Below the breakers a panelboard has a painted strip with its labels. I need the bracket that holds one end of it off the side rail; the same piece should serve left and right.

Measure from the rail's outer face (x = 0, negative inward), the strip's underside (z = 0) and the middle between two rail threads (y = 0). Those threads are #10-32, at y = ±17.5, z = -168.5. The rail's front edge is at z = -148.5. One 1/4-20 screw, 12.7 mm long, comes through the strip at x = -64.5, y = -17.5 on the right; on the left the bracket is turned half round, which puts the screw at +17.5. The strip's folded edges hang down beyond y = -41 and 33.

It carries the strip and the push of a hand, and earths the strip. Indoors. 6,000 pieces a year.

One shape for both sides means making it symmetrical about y = 0. So there are two holes for the strip's screw, at y = ±17.5, and each bracket uses one of them.

It is an angle of 2.5 mm galvanised steel, from a progressive die. The leg reaches 180.5 mm back from the strip to the rail and has two 5.6 mm holes for the rail's threads, which stop it from turning. The flange reaches inward to x = -75.5.

A 1/4-20 thread cut in 2.5 mm sheet would have only two turns. The holes are 8.7 mm, for a self-clinching nut pressed in from behind, so nobody has to hold a nut in the gutter.

The width of 57 mm leaves 11 mm from each hole's centre to the edge, enough sheet around the clinch, and passes between the strip's folds either way round. The bare zinc earths the nut and its screw by way of the rail, but the strip's paint keeps it from bonding the strip. For that, an external-tooth lock washer must go under the screw's head, to cut through the paint to the steel.

CAD program (CadQuery, mm):

```python
"""Nameplate bracket."""

import cadquery as cq

SIDES = (1, -1)
ROW = 35  # pole pitch, the unit of the breaker space
CORNER_R = 3  # of cut sheet
CLEAR_10 = 5.6
CLINCH_HOLE = 8.7
PLATE_T = 1.5
FILLER_Z = 286
DECK_Z = FILLER_Z - PLATE_T  # what fillers and covers lie on
NAMEPLATE_SCREW_X = 161
STEEL_T = 2.5
RAIL_X = 225.5
RAIL_SCREW_Z = 116
BRACKET_FOOT_Z = 104
NAMEPLATE_EDGE = 11


def rail_bracket(top, width, pitch, reach):
    """An angle on a rail's outer face (x = 0), its flange's front at z = 0 and reaching in to the panel's x = reach."""
    bracket = (
        cq.Workplane("XZ")
        .moveTo(reach - RAIL_X, 0)
        .lineTo(-STEEL_T, 0)
        .tangentArcPoint((STEEL_T, -2 * STEEL_T), relative=False)
        .lineTo(STEEL_T, BRACKET_FOOT_Z - top)
        .lineTo(0, BRACKET_FOOT_Z - top)
        .lineTo(0, -2 * STEEL_T)
        .tangentArcPoint((-STEEL_T, -STEEL_T), relative=False)
        .lineTo(reach - RAIL_X, -STEEL_T)
        .close()
        .extrude(width / 2, both=True)
        .edges("|X")
        .edges("<Z")
        .fillet(CORNER_R)
    )
    holes = (
        cq.Workplane("YZ")
        .pushPoints([(s * pitch / 2, RAIL_SCREW_Z - top) for s in SIDES])
        .circle(CLEAR_10 / 2)
        .extrude(STEEL_T)
    )
    return bracket.cut(holes)


bracket = rail_bracket(DECK_Z, ROW + 2 * NAMEPLATE_EDGE, ROW, NAMEPLATE_SCREW_X - NAMEPLATE_EDGE)
clinch_holes = (
    cq.Workplane("XY")
    .pushPoints([(NAMEPLATE_SCREW_X - RAIL_X, s * ROW / 2) for s in SIDES])
    .circle(CLINCH_HOLE / 2)
    .extrude(-STEEL_T)
)

result = bracket.cut(clinch_holes)
```
